- Carries sensors, brake solenoid, circuit board and a small bearing at the rear of a robot joint.
- Datum: the joint's axis; angles from the side port.
- Bearing on the axis: 23 mm outside, with a flange 24.5 × 0.8 mm that must end level with the top face.
- Supports: three M3 pillars at radius 47.5 mm (60°, 180°, 300°). Two 3 mm dowels at radius 37 mm (45°, 195°) set its position.
- Solenoid: nose M8 × 0.75, radius 37 mm, 270°; pulls 1.5 N.
- Sensor hung below: two M2.5 screws, 31 mm out and ±5.5 mm beside the 335° line.
- Reader on top: two M2.5 screws, 24 mm out and ±5.5 mm beside the 155° line.
- Board: M2.5 pillars at radius 39 mm (60°, 180°, 300°), and one at radius 42 mm, 25°, to which wires are tied.
- Motor leads pass at 90°, outside radius 39.5 mm.
- Posts of the cap's screws, up to 8 mm across, pass at radius 50 mm (45°, 135°, 225°, 315°).
- 4,500 a year.

The loads are a few newtons, so position matters more than strength. All features lie in one plane, which suits a laser-cut aluminium sheet. Only the bearing seat, the dowel holes and the threads need a second step.

The sheet is 2.5 mm thick. A recess 0.8 mm deep and 25 mm across takes the bearing's flange, and leaves 1.7 mm of height below it: a 0.3 mm lead-in and 1.4 mm of seat. The flange lies on that ledge, so the bearing can't drop toward the motor.

The body is a disc 85 mm across. Three ears reach out to the M3 pillars, a round lug surrounds the solenoid, and another lug carries the pillar for the tied wires. An open notch in the rim, 9 mm wide and 3 mm deep, lets the motor leads pass without threading them.

The dowel holes are reamed to 3.03 mm, so both sensors come back to the same place after service. The M3 holes have clearance and only clamp.

The part in build123d (millimetres):

```python
"""Large inner plate."""

import math
from functools import cache
from build123d import *

CLEAR = {2: 2.4, 2.5: 2.9, 3: 3.4, 4: 4.5, 5: 5.5, 6: 6.6, 8: 8.5}
LEAD = 0.5
EASE = 0.3
SNUG = 0.005
SHAFT_STEP = 0.25  # a side, from the rear bearing's seat down to the brake hub's
WEB, SNAP_LAND, SNAP_PLAY = 1.2, 1.2, 0.1  # front bearing: the web under it, the land over its snap ring, its end play
SHIELD_PILOT = 2
SHIELD_T = 3.5
SHIELD_LIP = 1.6
WAVE_GAP = 1.6
PLATE_Z = 12
PLATE_T = 2.5
BOARD_POST = 8
READER_H = 3
READ_GAP = 0.5
BEARING_FLANGE = (0.75, 0.8)  # of the wire tube's bearing, F6703 or F6701: how far it stands out, thickness
DOWEL_SEAT = 3.03
DOWEL_ANGLES = (45, 195)
BACKING_WALL = 2.5
BACKING_GAP = 1
SOLENOID_D = 13
SOLENOID_NOSE = 8
BRAKE_ANGLE = 270
SENSOR_ANGLE = 335
READER_ANGLE = 155
LEAD_ANGLE = 90
WIRE_ANGLE = 25
TIE_LUG = (10, 13)
TIE_SADDLE = 2.8


class Module:
    """Sizes of a joint module. Its z is the joint's axis, from output to cap; its x is the axis of the side port."""

    def __init__(self, **sizes):
        vars(self).update(sizes)
        self.mouth = -self.out + self.flange_t + self.gap
        self.shoulder = self.gear_z + self.gear_h
        self.floor = self.shoulder + self.floor_t
        self.boss_top = self.floor + self.boss_h
        self.hub_z = self.boss_top - SNAP_LAND - SNAP_PLAY - self.snap[2]
        self.front_z = self.hub_z - self.bearing[2]
        self.seal_z = self.front_z - WEB - self.seal[2]
        self.boss_foot = self.seal_z - LEAD
        self.web_r = self.bearing[1] / 2 - 1.25
        self.ledge_r = self.gear_r - 16.2
        self.park = self.mouth + self.gap + 3
        self.stack_z = self.boss_top + 1
        self.coil_top = self.stack_z + self.stack + self.coil
        self.sleeve_top = self.coil_top + 1 + SHIELD_PILOT
        self.deck = self.sleeve_top + SHIELD_T
        self.rear_z = self.deck - SHIELD_LIP - WAVE_GAP - self.bearing[2]
        self.plate_z = self.deck + PLATE_Z
        self.plate_top = self.plate_z + PLATE_T
        self.ring_z = self.plate_top + READER_H + READ_GAP
        self.tube_top = self.ring_z + 1
        self.board_z = self.plate_top + BOARD_POST
        self.shaft_r = self.bearing[0] / 2
        self.step_r = self.shaft_r - SHAFT_STEP
        self.tip_r = self.pin_r - self.pin_d / 2 - 0.75
        self.backing = (self.tip_r + BACKING_GAP, self.pin_r + self.collar_d / 2 + BACKING_WALL)
        self.band_r = self.gear_r + 0.75
        self.tube_bearing = (2 * self.tube_r, 2 * self.tube_r + 6, 4)
        self.tie_r = self.stator_r - 0.5


LARGE = Module(
    name="Large", out=65.2, port=70.65, r=58.5, port_r=57.5, wall=3.3, blend=9, rim_z=37.5, rim_slant=21.5,
    cap_z=63, cap_slant=6, cap_r=54, cap_x=2.5, crown=6, cap_lip=4, cap_wall=2.4, cap_screw_r=50, cap_post_r=3, cap_ribs={},
    cap_screws={45: (54.5, 10), 135: (26.5, 30), 225: (26.5, 30), 315: (54.5, 10)},  # angle: top of its post, length
    post_angles=(60, 180, 300),  # pillars of the end shield, the plate and the board
    screw=4, screws=10, screw_len=12, screw_r=50, hex_af=7, hex_h=2.8, washer=(8, 0.8), keyhole=9, twist=12,
    flange_t=4, bright=2.5, gap=4.2, pilot_r=46, pilot_h=2.5, rib_r=3.6, port_in=25,
    gear="25", gear_z=-58, gear_h=34, gear_r=55, gear_screws=12, gear_screw_r=51, gear_screw_len=30, race_r=43,
    spline_r=42.5, spline_h=10, spline_screws=16, spline_screw_r=38.5, spline_screw_len=20, pitch_r=31.5,
    floor_t=6.5, sleeve_t=4, seal=(30, 37, 4), bearing=(25, 37, 7), bearing_no=6805, tube_r=8.5, tube_wall=1.5,
    gear_ring=(90, 1.5), flange_ring=(66, 1.5),  # O-rings inside the gear's two screw circles: bore, cord
    boss_r=24, boss_h=6, snap=(38, 2.3, 1.5), abutment_r=13.5,  # snap ring: groove, width, thickness
    stator_r=42.5, bore_r=28, stack=16, coil=6, magnet_r=23.5, shield_r=52, post_r=47.5, board_r=47, board_post_r=39,
    hub_r=16, clip=(30.3, 1.5), star_r=24, teeth=6, tooth_root=10, pin_r=37, pin_d=6, collar_d=12, disc_r=28, ring_r=20,
    rated=108, peak=150, motor="1.7 N m 540 W", amps=10, bundle=4,  # the motor gives 120 N m lasting, the gear bears 108
    waves=4, clutch_strip=0.8, clutch=400, slip=2.1, preload_strip=0.45, preload=55,  # N, N m at a friction of 0.15
    grams={"flexspline": 170, "output bearing outer": 520, "output bearing inner": 370, "circular spline": 180,
           "wave generator": 230, "stator": 490, "magnet ring": 80})


def polar(r, angle):
    return r * math.cos(math.radians(angle)), r * math.sin(math.radians(angle))


def circle(r, angles, start=0):
    """Points on a circle: at the angles listed, or so many evenly spaced."""
    if isinstance(angles, int):
        angles = [360 * k / angles for k in range(angles)]
    return [polar(r, start + a) for a in angles]


def section(*points):
    """Half section of a round piece, as (radius, z)."""
    with BuildSketch(Plane.XZ) as sketch:
        with BuildLine():
            Polyline(*points, close=True)
        make_face()
    return sketch.sketch


def band(r0, r1, z0, z1):
    return section((r0, z0), (r1, z0), (r1, z1), (r0, z1))


def mouth_chamfer(r, z, size):
    """Lead-in of a bore that opens upward at z or, with a negative size, downward."""
    return section((r - 1, z - size), (r, z - size), (r + abs(size), z), (r - 1, z))


def notch(angle, r, width):
    with BuildSketch() as sketch:
        SlotCenterPoint(polar(r + 15, angle), polar(r, angle), width)
    return sketch.sketch


HEAD_HOLES = [(4, -5.5), (4, 5.5)]  # screws of an encoder's reading head, from the ring's rim or from 1 mm inside the disc's


def sensor_place(m):
    return Rot(0, 0, SENSOR_ANGLE) * Pos(m.disc_r - 1, 0, 0)


def reader_place(m):
    return Rot(0, 0, READER_ANGLE) * Pos(m.ring_r, 0, 0)


def head_holes(place):
    return [tuple((place * Pos(x, y)).position)[:2] for x, y in HEAD_HOLES]


def board_pillars(m):
    """Three take the board's screws; the fourth props it at the port's plugs, and their wires are tied to it."""
    return [*circle(m.board_post_r, m.post_angles), polar(m.tie_r, WIRE_ANGLE)]


def flange_recess_r(m):
    return m.tube_bearing[1] / 2 + BEARING_FLANGE[0] + 0.25


def plate_notches(m):
    return [*((a, m.cap_screw_r, 11) for a in m.cap_screws), (LEAD_ANGLE, m.stator_r + 2, 10), (WIRE_ANGLE, m.tie_r + TIE_SADDLE + 4, 8)]


@cache
def make_inner_plate(m):
    """Carries solenoid, reading heads, board and the wire tube's bearing, whose flange lies on a ledge and keeps it off the motor shaft."""
    seat, ledge = m.tube_bearing[1] / 2 - SNUG, PLATE_T - BEARING_FLANGE[1]
    with BuildPart() as plate:
        with BuildSketch():
            Circle(m.stator_r)
            for a in m.post_angles:
                SlotCenterPoint(polar(m.post_r - 6, a), polar(m.post_r, a), 6.4)
            with Locations(polar(m.pin_r, BRAKE_ANGLE)):
                Circle(SOLENOID_D / 2 + 1)
            with Locations(circle(m.pin_r, DOWEL_ANGLES)[1]):
                Circle(5)
            with Locations(polar(m.tie_r, WIRE_ANGLE)):
                RectangleRounded(*TIE_LUG, 1.5, rotation=WIRE_ANGLE)
            for slot in plate_notches(m):
                add(notch(*slot), mode=Mode.SUBTRACT)
            Circle(seat, mode=Mode.SUBTRACT)
            for d, points in ((CLEAR[3], circle(m.post_r, m.post_angles)), (CLEAR[2.5], head_holes(sensor_place(m))),
                              (2.5, board_pillars(m) + head_holes(reader_place(m))),
                              (SOLENOID_NOSE, [polar(m.pin_r, BRAKE_ANGLE)]), (DOWEL_SEAT, circle(m.pin_r, DOWEL_ANGLES))):
                with Locations(points):
                    Circle(d / 2, mode=Mode.SUBTRACT)
        extrude(amount=PLATE_T)
        revolve(band(0, flange_recess_r(m), ledge, PLATE_T), Axis.Z, mode=Mode.SUBTRACT)
        revolve(mouth_chamfer(seat, ledge, EASE), Axis.Z, mode=Mode.SUBTRACT)
    return plate.part


result = make_inner_plate(LARGE)
```
